Lower half of a folding drone arm. An ABS motor post with a roof strip closes it from above. x runs from the hinge axis outward, z up from the underside; angles anticlockwise from x.

- Hinge post 6.2 across at z 0, 6.0 at z 11.8. The root bears on a jaw at z 11.8; an O-ring pushes up from z −1.2.
- A sprung 4 mm ball, centred 6.85 from the axis at z 5.9, must hold the arm open (at 217°) and folded by 127.5° (at 89.5°).
- Open stop at −83°, 6.3 to 8.1 out.
- The roof lands at z 9.6 from x 5.4 outward; the post is 22.5 across at x 78. Screws of 1.4 mm come from below at x 16 and 60 (joint z 2.6) and x 86.3 (joint z 9.6).
- Three 0.75 mm leads pass inside and round the hinge post.
- A 15 N sideways knock acts about 33 above the underside.
- Ground is 10.6 below. Blade hand B must be marked.
- 50,000 a year.

A sideways hit high on the motor twists this arm by about 15 N × 27 mm = 0.4 N m, measured from the beam's middle. Only a closed tube is stiff against that, so I shape the part as a trough that the roof can turn into a box. ABS lets the two be cemented, and moulding gives the swelling form cheaply.

Walls are 1.2 mm, and about 1.6 where the elbow slopes; the trough is open upward to z 9.6. Near the end the trough widens into a round elbow that grows to 22.6 mm under the post, so load flows from the post's whole rim into the beam.

The screws clamp the joint while the cement sets. Their heads sink into dimples in the underside, with 1.1 mm of plastic under each.

The root stays solid to x 6 and rises to the full 11.8 mm. It has a tapered bore, two ball grooves, a heel for the stop, and a lead groove open at the top. Two dots of 0.35 mm below mark hand B.

The part in CadQuery (millimetres):

```python
"""Rear arm left."""

import math
import cadquery as cq

WALL = 1.2
DRAFT = 1.0
RIB_DRAFT = 0.6
GAP = 0.1
SHOULDER = [(-22.5, -12.5, 0), (6.1, -4.7, 2), (6.1, 8.7, 2), (-22.5, 11.4, 0)]
STOP_ANGLE, HEEL_R = -120, 8.6  # the open stop, which a heel on the arm meets
JOURNAL_D = 6
JOURNAL_PLAY = 0.2
JOURNAL_DRAFT = 0.55
LEAD_LANE = 2.7
HUB_R, GROOVE_DEPTH, GROOVE_END, GROOVE_ANGLES = 4.25, 4.7, 8, (75, 160)  # the leads pass the post in a groove round the root's hub
BALL_D, NOTCH_DEPTH = 4, 0.55
SWEEP = 37
REAR_L = 78
REAR_FOLD = 127.5
ROOT_R = 5.5
TIP_HALF = 6
ARM_H = 11.8
BLEND_R = 9
POST_R = 11.3
REAR_SPLIT = 9.6
ELBOW = [(0, 6.3, 3.6), (1.2, 7.5, 1.9), (3, 8.9, 0.8), (5.2, 10.2, 0.25), (7.4, 10.95, 0.05), (REAR_SPLIT, POST_R, 0)]
ARM_ROOM_X, COVER_T, DIMPLE_H = 6, 1.1, 2.6
ARM_SCREWS = (16, 38, 60)
POST_SCREW_R = 8.3
DOT_D = 1.2
DOT_H = 0.35
DOT_PITCH = 2.2
ARM_DOTS_X = 52
SMALL = (1.4, 1.1, 1.6, 3.1, 3.2)
BARREL_R = ROOT_R - GAP  # at the height of the detent ball
BALL_X = BARREL_R - NOTCH_DEPTH + BALL_D / 2
FRONT_SCREWS = [(x, DIMPLE_H) for x in ARM_SCREWS]
REAR_SCREWS = [*FRONT_SCREWS[::2], (REAR_L + POST_SCREW_R, REAR_SPLIT)]


def tan(degrees):
    return math.tan(math.radians(degrees))


def polar(radius, degrees):
    return radius * math.cos(math.radians(degrees)), radius * math.sin(math.radians(degrees))


def round_about(corners):
    """Each corner with the unit vectors toward its two neighbours, and its radius."""
    points = [cq.Vector(*c[:2]) for c in corners]
    for k, here in enumerate(points):
        yield here, (points[k - 1] - here).normalized(), (points[(k + 1) % len(points)] - here).normalized(), (*corners[k], 0)[2]


def profile(corners, z):
    """A wire at height z through corners (x, y) or (x, y, radius), the first of them sharp."""
    path = cq.Workplane("XY", origin=(0, 0, z)).moveTo(*corners[0][:2])
    for here, back, on, r in list(round_about(corners))[1:]:
        if r:
            half = back.getAngle(on) / 2
            start, end = here + back * (r / math.tan(half)), here + on * (r / math.tan(half))
            middle = here + (back + on).normalized() * (r / math.sin(half) - r)
            path = path.lineTo(start.x, start.y).threePointArc((middle.x, middle.y), (end.x, end.y))
        else:
            path = path.lineTo(here.x, here.y)
    return path.close().val()


def inset(corners, d):
    """Anticlockwise corners moved inward by one distance."""
    moved = []
    for here, back, on, r in round_about(corners):
        a, b = cq.Vector(back.y, -back.x), cq.Vector(-on.y, on.x)
        p = here + (a + b) * (d / (1 + a.dot(b)))
        moved.append((p.x, p.y, r and max(r - d * math.copysign(1, on.cross(back).z), 0.2)))
    return moved


def prism(corners, z0, z1, draft=RIB_DRAFT):
    """True to its corners at z0, and growing by the draft toward z1."""
    grown = inset(corners, -abs(z1 - z0) * tan(draft))
    return cq.Solid.makeLoft([profile(corners, z0), profile(grown, z1)], True)


def peg(at, d, z0, z1, draft=RIB_DRAFT):
    """Round, d across at z0, and growing by the draft toward z1."""
    foot, up, h = cq.Vector(*at, z0), cq.Vector(0, 0, math.copysign(1, z1 - z0)), abs(z1 - z0)
    if draft:
        return cq.Solid.makeCone(d / 2, d / 2 + h * tan(draft), h, foot, up)
    return cq.Solid.makeCylinder(d / 2, h, foot, up)


def arm_plan(length, head_r, depth, z):
    """Root, tapered beam and round head, blended; depth lies inside the widest outline, head_r is the head's own radius."""
    root, tip, blend = ROOT_R - depth, TIP_HALF - depth, BLEND_R + depth
    centre = cq.Vector(length - math.sqrt((head_r + blend) ** 2 - (tip + blend) ** 2), tip + blend)
    aim = (cq.Vector(length, 0) - centre).normalized()
    joint = centre + aim * blend
    middle = centre + (aim + cq.Vector(0, -1)).normalized() * blend
    return (
        cq.Workplane("XY", origin=(0, 0, z))
        .moveTo(0, root)
        .threePointArc((-root, 0), (0, -root))
        .lineTo(centre.x, -tip)
        .threePointArc((middle.x, -middle.y), (joint.x, -joint.y))
        .threePointArc((length + head_r, 0), (joint.x, joint.y))
        .threePointArc((middle.x, middle.y), (centre.x, tip))
        .close()
        .val()
    )


def elbow_body(depth):
    """The rear arm's trough, which swells into a round elbow under the post."""
    sections = []
    for z, r, shift in ELBOW:
        z += depth * (1 - z / REAR_SPLIT)
        lean = (ARM_H - z) * tan(DRAFT)
        sections.append(arm_plan(REAR_L - shift, r - depth, depth + lean, z))
    return cq.Workplane(obj=cq.Solid.makeLoft(sections, False))


def heel(z_wide, z_narrow):
    """The spur on an arm's root that meets the open stop; it lies flush in the shoulder's side away from the fold."""
    angle = STOP_ANGLE + SWEEP
    (x0, y0, _), (x1, y1, _) = SHOULDER[:2]
    along = math.degrees(math.atan2(y1 - y0, x1 - x0))
    tip = cq.Vector(*polar(HEEL_R, angle))
    foot = tip + cq.Vector(*polar(4.4, along + SWEEP))
    corners = [polar(ROOT_R - 0.6, angle), (tip.x, tip.y, 0.3), (foot.x, foot.y)]
    return prism(inset(corners, -abs(z_wide - ARM_H / 2) * tan(RIB_DRAFT)), z_wide, z_narrow, -RIB_DRAFT)


def root_bore():
    """It follows the post's draft, with a lead-in at each end."""
    def r(z):
        return JOURNAL_D / 2 + (ARM_H - z) * tan(JOURNAL_DRAFT) + JOURNAL_PLAY / 2

    outline = [(0, -0.2), (r(0) + 0.45, -0.2), (r(0.25), 0.25), (r(ARM_H - 0.15), ARM_H - 0.15), (r(ARM_H) + 0.35, ARM_H + 0.2), (0, ARM_H + 0.2)]
    return cq.Workplane("XZ").polyline(outline).close().revolve(360, (0, 0, 0), (0, 1, 0))


def lead_groove():
    """The leads' way round the hub, on the side that an arm folds to and open toward the flat jaw."""
    first, last = GROOVE_ANGLES
    hub = [(*polar(HUB_R / math.cos(math.radians((last - first) / 2)), (first + last) / 2), HUB_R - 0.02), polar(HUB_R + 0.01, last + 3)]
    inward = cq.Vector(*polar(HUB_R, first)) + cq.Vector(*polar(GROOVE_END, first - 90))
    side = LEAD_LANE + 1
    corners = [(inward.x, inward.y), (GROOVE_END + 2, inward.y), (GROOVE_END + 2, side), (GROOVE_END, side, 0.6), (GROOVE_END, 7), (-7, 7), polar(7, last + 3), hub[1], hub[0]]
    return prism(corners, ARM_H - GROOVE_DEPTH, ARM_H + 0.5)


# the trough, with the root's hub and heel
room_end = [(-9, -9), (ARM_ROOM_X, -9), (ARM_ROOM_X, 9), (-9, 9)]
room = elbow_body(WALL).cut(cq.Workplane(obj=prism(room_end, ARM_H, -1, DRAFT)))
arm = (
    elbow_body(0)
    .union(cq.Workplane(obj=peg((0, 0), 2 * ROOT_R - 0.6, REAR_SPLIT - 1, ARM_H, 0)))
    .union(cq.Workplane(obj=heel(REAR_SPLIT, 0)))
    .cut(room)
)

# screw seats in the arm's underside: the bosses, and what is taken out of them
_, _, clear, well, _ = SMALL
for x, z in REAR_SCREWS:
    boss = cq.Workplane(obj=peg((x, 0), well + 1.8, z, 0.5, 3))
    if z == REAR_SPLIT:
        boss = boss.intersect(elbow_body(WALL / 2))
    arm = arm.union(boss)

arm = arm.cut(root_bore()).cut(cq.Workplane(obj=lead_groove()))
for x, z in REAR_SCREWS:
    arm = arm.cut(cq.Workplane(obj=peg((x, 0), well, z - COVER_T, -1, 0.5)))
    arm = arm.cut(cq.Workplane(obj=peg((x, 0), clear, z + 1, -1, 0)))

# grooves in the root for the ball, open and folded
reach = ARM_H / 2 + 1
for a in (0, REAR_FOLD):
    notch = peg(polar(BALL_X, 180 + SWEEP - a), BALL_D + 0.02 - 2 * reach * tan(RIB_DRAFT), ARM_H / 2 + reach, ARM_H / 2 - reach)
    arm = arm.cut(cq.Workplane(obj=notch))

# the raised dots that pair a blade with its arm
for x in (ARM_DOTS_X - DOT_PITCH, ARM_DOTS_X):
    arm = arm.union(cq.Workplane(obj=peg((x, 0), DOT_D, -DOT_H, 0.2, 10)))

result = arm
```
